Lower body of an indoor parcel robot. Datum: midway between the wheels, on the deck; x right, y forward, z up, mm.
- Upper cover: R240 ends, flanks ±190, R100 corners. Joint at z 48 at corners, 83 over wheels, 57 front, 92 rear.
- Cover screws M4, seats z 80: (±178.5, −60), (±178.5, 56), (±166, 153), (±131, −187).
- Chassis plate, underside z 15: M4 from below at (±95, 178), (±169, 92), (±166, −108), (±95, −174); located at (±110, 152). Twelve M4 screws from above reach down to z 12: (46, 62), (46, 122), (118, 74), (118, 110), (82, 92), (108, 92), (±57, −170), (−80, −156), (−80, −36), (±28, 221).
- Rear pocket 78 x 48, centre z 72; screws (±30, −206.5), seats z 52.
- Wheels ø80, x ±181 to ±207. Guards on their drives, 84 wide, z 13.5 to 79.5, x ±174 to ±175.5, stand behind the wheel arches.
- Casters at (0, ±170) sweep R34.5 up to z 40; above that their heads, within ø33, go on up to z 52. The front one rises 4.
- Driver access from below: x ±135 to ±161, y ±17.
- Tag reader on the floor's middle, M3 at x ±22.
- Drain at (138, 92), mouth z 43, under the ø16 spout of a dirt trough.
- Deck clearance about 10; spills stay out.
- 4,000 a year.

This is a large, detailed pan that gets knocked, so I mould it in PC-ABS with 2.5 mm walls. Everything is shaped to open straight up and down. The sides widen upward by 1°, and the wheel arches' open backs lean 3°, so the mould halves can shut there without a slide. The notch for the rear pocket is open at the top for the same reason.

Cups in the floor carry the chassis plate at z 15 and sink its screw heads into the belly. Two 4 mm pins locate the plate. The tall screw bosses take threaded inserts and are cored from below, which avoids thick plastic.

Each caster gets a well of 74 mm diameter, about 2 mm clear of its sweep, with a 35 mm hole for its head. The drain is a standpipe with a 20 mm bore, so what runs down it never touches the floor inside. Collars round the driver slots reach up to the plate, which closes them.

Spills don't stay out yet. The wheel arches are 90 mm wide and have no roof, and the guards behind them leave 3 mm open at each side, 1 mm at the foot and everything above z 79.5, so a wet tyre can throw water in. The tub can't close this itself, since the drives come down into it from above. The guards must become hoods: 95 mm wide inside, with a roof at z 84 out to x ±185, and ends that hang outside the arches' end walls down to z 70. A 2 mm foam strip on the floor under each guard closes its foot.

The part in CadQuery (millimetres):

```python
"""Tub."""

from math import atan2, cos, degrees, radians, sin, sqrt, tan
import cadquery as cq

END_R, HALF_WIDTH, CORNER_R = 240, 190, 100
DECK_Z = 130  # top of the upper cover; the deck that the robot drives on is z 0
BELLY_Z, BELLY_R, STEP_Z, STEP_IN = 10, 3, 20, 3
WALL, DRAFT = 2.5, 1
COVE_R, ROOT_R, SHUT_OFF = 1.25, 0.6, 3  # inside corners of walls, roots of ribs, and the lean of edges at which a mould shuts
TUB_IN = 1.5  # the tub's wall at its step, inside the footprint
SEAM_LOW, SEAM_WHEEL, SEAM_REAR, SEAM_FRONT = 48, 83, 92, 57
SEAM_SIDE_RUN, SEAM_REAR_RUN, SEAM_FRONT_RUN = 156, 168, 140
ARCH_HALF, ARCH_X = 45, 176
ARCH_COVE_R = 1.2  # where the arches' end walls meet the tub's side
SCREW_IN = 11.5
RECESS_SIDE_Y, RECESS_FRONT_ANGLE, RECESS_REAR_ANGLE = (-60, 56), 31, -55
BOSS_Z, BOSS_D, INSERT_D, INSERT_L = 80, 10, 5, 8
SLOT_Y = (62, 122)
ACCESS_D = 11
TIP_ROOM = (6, 1)
INNER_WALL, TUB_PIN_D, TUB_PINS = 2, 4, [(110, 152), (-110, 152)]
POCKET = (78, 48)
POCKET_Z = 72
POCKET_R = 6
POCKET_EAR_X = 30
POCKET_EAR_Y = -206.5
POCKET_EAR_Z = 52
GAP = 0.2  # round moulded fittings
REBATE_GAP, REBATE_IN = 0.5, 1  # a fine rebate round the tub's notch for the pocket
HINGE_X = 142
FRAME_X = (34, 162)
MOTOR_X = 116
BRACKET_FEET = (34, (19, 45))
PLATE_Z = 15
PLATE_T = 3
TUB_SCREWS = [(x * s, y) for x, y in ((95, 178), (169, 92), (166, -108), (95, -174)) for s in (1, -1)]
CASTER_Y = 170
CASTER_H = 52
CASTER_WELL_D, CASTER_WELL_Z, CASTER_NECK_D = 74, 47, 35
BRIDGE_SCREW_X = 57
CELL = (18, 70, 62)
PACK_AT = (-63, -86)
CRADLE_T = 2
CELL_PLAY = 0.4
BAY_W = 20
STRAP_X = -80
READER_SCREW_X = 22
SENSOR_Y = 212
WELL_X = (82, 108)
DRAIN_X = 138
STANDPIPE_D = 20
STANDPIPE_Z = 43
M3_FREE = 3.4
M4_FREE = 4.5
FLOOR_Z = BELLY_Z + WALL
PLATE_TOP = PLATE_Z + PLATE_T
RIM_OUT = CELL_PLAY + CRADLE_T + 1
LID_HALF, LID_Y = (CELL[1] + BAY_W) / 2 + RIM_OUT, PACK_AT[1] - BAY_W / 2
STRAP_SCREW = LID_HALF + 12
FRAME_SCREWS = [(FRAME_X[0] + 12, 62), (FRAME_X[0] + 12, 122), (HINGE_X - 24, 74), (HINGE_X - 24, 110)]
DRAIN = (DRAIN_X, sum(SLOT_Y) / 2)
CASTERS = [(0, CASTER_Y), (0, -CASTER_Y)]
WELLS = [(x, sum(SLOT_Y) / 2) for x in WELL_X]
BRIDGE_SCREWS = [(s * BRIDGE_SCREW_X, -CASTER_Y) for s in (-1, 1)]
STRAP_SCREWS = [(STRAP_X, LID_Y + s * STRAP_SCREW) for s in (-1, 1)]
SENSOR_FEET = [(s * 28, SENSOR_Y + 9) for s in (-1, 1)]
TOP_SCREWS = FRAME_SCREWS + WELLS + BRIDGE_SCREWS + STRAP_SCREWS + SENSOR_FEET
POCKET_SCREWS = [(s * POCKET_EAR_X, POCKET_EAR_Y) for s in (-1, 1)]
READER_SCREWS = [(s * READER_SCREW_X, 0) for s in (-1, 1)]


def polar(centre, radius, angle):
    return (centre[0] + radius * cos(radians(angle)), centre[1] + radius * sin(radians(angle)))


CORNER = (HALF_WIDTH - CORNER_R, sqrt((END_R - CORNER_R) ** 2 - (HALF_WIDTH - CORNER_R) ** 2))
CORNER_ANGLE = degrees(atan2(CORNER[1], CORNER[0]))
RIGHT_SCREWS = [(polar((0, 0), END_R - SCREW_IN, RECESS_REAR_ANGLE), RECESS_REAR_ANGLE), *[((HALF_WIDTH - SCREW_IN, y), 0) for y in RECESS_SIDE_Y],
                (polar(CORNER, CORNER_R - SCREW_IN, RECESS_FRONT_ANGLE), RECESS_FRONT_ANGLE)]
SHELL_SCREWS = [cq.Location((s * x, y, 0), (0, 0, 1), a if s > 0 else 180 - a) for (x, y), a in RIGHT_SCREWS for s in (1, -1)]
FAR = 700


def body_plan(inset, z):
    """The footprint's outline at that height, so far inside."""
    side, end_r = HALF_WIDTH - inset, END_R - inset
    bend_x, bend_y = polar(CORNER, CORNER_R - inset, CORNER_ANGLE / 2)
    x, y = polar((0, 0), end_r, CORNER_ANGLE)
    return (
        cq.Workplane("XY", origin=(0, 0, z))
        .moveTo(side, -CORNER[1])
        .lineTo(side, CORNER[1])
        .threePointArc((bend_x, bend_y), (x, y))
        .threePointArc((0, end_r), (-x, y))
        .threePointArc((-bend_x, bend_y), (-side, CORNER[1]))
        .lineTo(-side, -CORNER[1])
        .threePointArc((-bend_x, -bend_y), (-x, -y))
        .threePointArc((0, -end_r), (x, -y))
        .threePointArc((bend_x, -bend_y), (side, -CORNER[1]))
        .close()
        .val()
    )


def drafted(inset, z, to, angle=DRAFT):
    """A body that has the footprint's outline at z and narrows toward the other height."""
    far_inset = inset + abs(to - z) * tan(radians(angle))
    return cq.Workplane(obj=cq.Solid.makeLoft([body_plan(inset, z), body_plan(far_inset, to)], True))


def trapezoid(half, z, to, angle=DRAFT):
    """The corners of an upright section that narrows from z toward the other height."""
    far_half = half - abs(to - z) * tan(radians(angle))
    return [(-half, z), (half, z), (far_half, to), (-far_half, to)]


def at(places, body):
    """The body at each of the places."""
    copies = cq.Workplane("XY").pushPoints(places).eachpoint(lambda loc: body.val().moved(loc))
    return cq.Workplane(obj=cq.Compound.makeCompound(copies.vals()))


def peg(d, z, to, angle=0.5):
    """A round boss or core pin, d across at z, that widens toward the other height."""
    return turned([(0, z), (d / 2, z), (d / 2 + abs(to - z) * tan(radians(angle)), to), (0, to)])


def turned(profile):
    """A round body about Z from its corners as radius and height."""
    return cq.Workplane("XZ").polyline(profile).close().revolve(360, (0, 0, 0), (0, 1, 0))


def wave(plane, run, low, high, half, crown=0.5):
    """All that lies under a level line with one smooth swell in its middle."""
    knee = (run * crown, high - (high - low) * crown)
    return (
        plane.moveTo(-half, -100)
        .lineTo(-half, low)
        .lineTo(-run, low)
        .tangentArcPoint((-knee[0], knee[1]), relative=False)
        .threePointArc((0, high), knee)
        .tangentArcPoint((run, low), relative=False)
        .lineTo(half, low)
        .lineTo(half, -100)
        .close()
    )


def under_seam():
    """The room under the wavy seam between tub and shell."""
    corner_y = SEAM_SIDE_RUN + 4
    sides = wave(cq.Workplane("YZ"), SEAM_SIDE_RUN, SEAM_LOW, SEAM_WHEEL, corner_y, 0.4).extrude(FAR / 2, both=True)
    rear = wave(cq.Workplane("XZ", origin=(0, -corner_y, 0)), SEAM_REAR_RUN, SEAM_LOW, SEAM_REAR, FAR / 2, 0.6).extrude(FAR / 4)
    front = wave(cq.Workplane("XZ", origin=(0, corner_y, 0)), SEAM_FRONT_RUN, SEAM_LOW, SEAM_FRONT, FAR / 2).extrude(-FAR / 4)
    return sides.union(rear).union(front)


def tub_skin(depth=0):
    """The tub's outer shape, or the shape so deep under it."""
    step = STEP_Z + depth
    foot = drafted(TUB_IN + STEP_IN + depth, step, BELLY_Z + depth).faces("<Z").edges().fillet(max(BELLY_R - depth, 1))
    skin = foot.union(drafted(TUB_IN + depth, step, SEAM_REAR + 9 + depth, -DRAFT))
    ledge = skin.faces("|Z").filter(lambda f: abs(f.Center().z - step) < 0.01).val()
    ring = ledge.outerWire() if depth else ledge.innerWires()[0]
    return skin.newObject(ring.Edges()).fillet(COVE_R)


def pocket_notch(angle=DRAFT, gap=GAP):
    """The opening for the contact pocket, open upward in the tub."""
    half, root = POCKET[0] / 2 + gap, POCKET_Z - (POCKET[1] / 2 + gap)
    flare, mouth = half + 60 * tan(radians(angle)), root + 60
    return (
        cq.Workplane("XZ", origin=(0, -228, 0))
        .polyline([(-half, root), (half, root), (flare, mouth), (-flare, mouth)])
        .close()
        .extrude(100)
        .edges("|Y and <Z")
        .fillet(POCKET_R)
    )


def wheel_arches(wall=0):
    """The wheels' rooms, whose open backs lean outward; or the same with the walls at their ends."""
    ends = cq.Workplane("YZ").polyline(trapezoid(ARCH_HALF + wall, BELLY_Z, SEAM_REAR)).close().extrude(FAR / 2)
    arch = (
        cq.Workplane("XZ")
        .polyline([(ARCH_X, BELLY_Z), (END_R, BELLY_Z), (END_R, DECK_Z), polar((ARCH_X, BELLY_Z), DECK_Z, 90 - SHUT_OFF)])
        .close()
        .extrude(END_R, both=True)
        .intersect(ends)
    )
    return arch.union(arch.rotate((0, 0, 0), (0, 0, 1), 180))


def boss_core(top):
    """The pin that hollows a tall boss from below."""
    return peg(5.4, top - INSERT_L - 5, BELLY_Z - 1)


def screw_cup(wall=0):
    return peg(10 + 2 * wall, PLATE_Z - WALL + wall, BELLY_Z + wall - 1, 5).faces(">Z").edges().fillet(ROOT_R)


def caster_well(wall=0):
    return peg(CASTER_WELL_D + 2 * wall, BELLY_Z, CASTER_WELL_Z + wall, -DRAFT).faces(">Z").edges().fillet(COVE_R + wall)


def drain_bore(wall=0):
    return peg(STANDPIPE_D + 2 * wall, STANDPIPE_Z, BELLY_Z, DRAFT)


def access_slots(wall=0):
    width = ACCESS_D + 2 * wall
    return (
        cq.Workplane("XY", origin=(0, 0, BELLY_Z))
        .rarray(2 * MOTOR_X + sum(BRACKET_FEET[1]), BRACKET_FEET[0], 2, 2)
        .slot2D(BRACKET_FEET[1][1] - BRACKET_FEET[1][0] + width, width)
        .extrude(PLATE_Z - BELLY_Z)
    )


rib = cq.Workplane("YZ").polyline(trapezoid(0.6, BOSS_Z - 1, STEP_Z + 1, -0.5)).close().extrude(SCREW_IN - 2)

# walls close the wheel arches at both ends
room = tub_skin(WALL).cut(wheel_arches(WALL))
room = (
    room.edges()
    .filter(lambda e: abs(e.Center().x) > ARCH_X + 8 and abs(e.Center().y) < ARCH_HALF + WALL and e.BoundingBox().zlen > STEP_Z)
    .fillet(ARCH_COVE_R)
)

tub = tub_skin().cut(room).union(at(SHELL_SCREWS, rib))

# ribs tie the pocket's bosses to the rear wall
for x, y in POCKET_SCREWS:
    tie = (
        cq.Workplane("XZ", origin=(x, y, 0))
        .polyline(trapezoid(1, FLOOR_Z - 1, POCKET_Z - POCKET[1] / 2 - 1, 0.6))
        .close()
        .extrude(36)
    )
    tub = tub.union(tie.intersect(tub_skin(WALL / 2)))
tub = tub.intersect(under_seam()).cut(pocket_notch()).cut(wheel_arches())

# the rebate's sides lean enough for the mould to shut on
tub = tub.cut(pocket_notch(SHUT_OFF, REBATE_GAP).cut(drafted(REBATE_IN, STEP_Z, DECK_Z, 0.6)))

# above the seam the ribs stand back, and centre the shell
stand_back = cq.Workplane("XZ").polyline(trapezoid(SCREW_IN - 3.4, BOSS_Z, STEP_Z, -0.6)).close().extrude(5, both=True)
tub = tub.union(at(SHELL_SCREWS, rib.intersect(stand_back)))

# bosses for threaded inserts
for places, top in ((SHELL_SCREWS, BOSS_Z), (POCKET_SCREWS, POCKET_EAR_Z)):
    tub = tub.union(at(places, peg(BOSS_D, top, FLOOR_Z - 1)))
    tub = tub.cut(at(places, peg(INSERT_D, top - INSERT_L - 2, top + 1, 0))).cut(at(places, boss_core(top)))

# cups that carry the chassis plate and hide its screws
tub = tub.union(at(TUB_SCREWS, screw_cup(WALL)))
tub = tub.cut(at(TUB_SCREWS, screw_cup())).cut(at(TUB_SCREWS, peg(M4_FREE, BELLY_Z, PLATE_Z + 1, 0)))

# wells shut the casters out of the electronics' room, and a standpipe drains the trough
tub = tub.union(at(CASTERS, caster_well(INNER_WALL)))
tub = tub.cut(at(CASTERS, caster_well())).cut(at(CASTERS, peg(CASTER_NECK_D, CASTER_WELL_Z, CASTER_H, 0)))
tub = tub.union(at([DRAIN], drain_bore(INNER_WALL))).cut(at([DRAIN], drain_bore()))

# a driver reaches the bracket screws through collars that the chassis plate closes
tub = tub.union(access_slots(INNER_WALL)).cut(access_slots())

# coves round all that stands free on the floor
floors = tub.faces("|Z").filter(lambda f: abs(f.Center().z - FLOOR_Z) < 0.01).vals()
floor = max(floors, key=lambda f: f.Area())
tub = tub.newObject([edge for wire in floor.innerWires() for edge in wire.Edges()]).fillet(COVE_R)

# pins locate the chassis plate, and dimples clear the tips of its screws
pin = turned([(0, FLOOR_Z), (TUB_PIN_D / 2, FLOOR_Z), (TUB_PIN_D / 2 - 0.06, PLATE_TOP), (TUB_PIN_D / 2 - 1, PLATE_TOP + 2), (0, PLATE_TOP + 2)])
tub = tub.union(at(TUB_PINS, pin))
tub = tub.cut(cq.Workplane("XY", origin=(0, 0, FLOOR_Z)).pushPoints(TOP_SCREWS).circle(TIP_ROOM[0] / 2).extrude(-TIP_ROOM[1]))
tub = (
    tub.faces("<Z")
    .workplane(origin=(0, 0, BELLY_Z))
    .pushPoints(READER_SCREWS)
    .cskHole(M3_FREE, 2 * 3.36, 90, WALL)  # ISO 10642 M3
)

result = tub
```
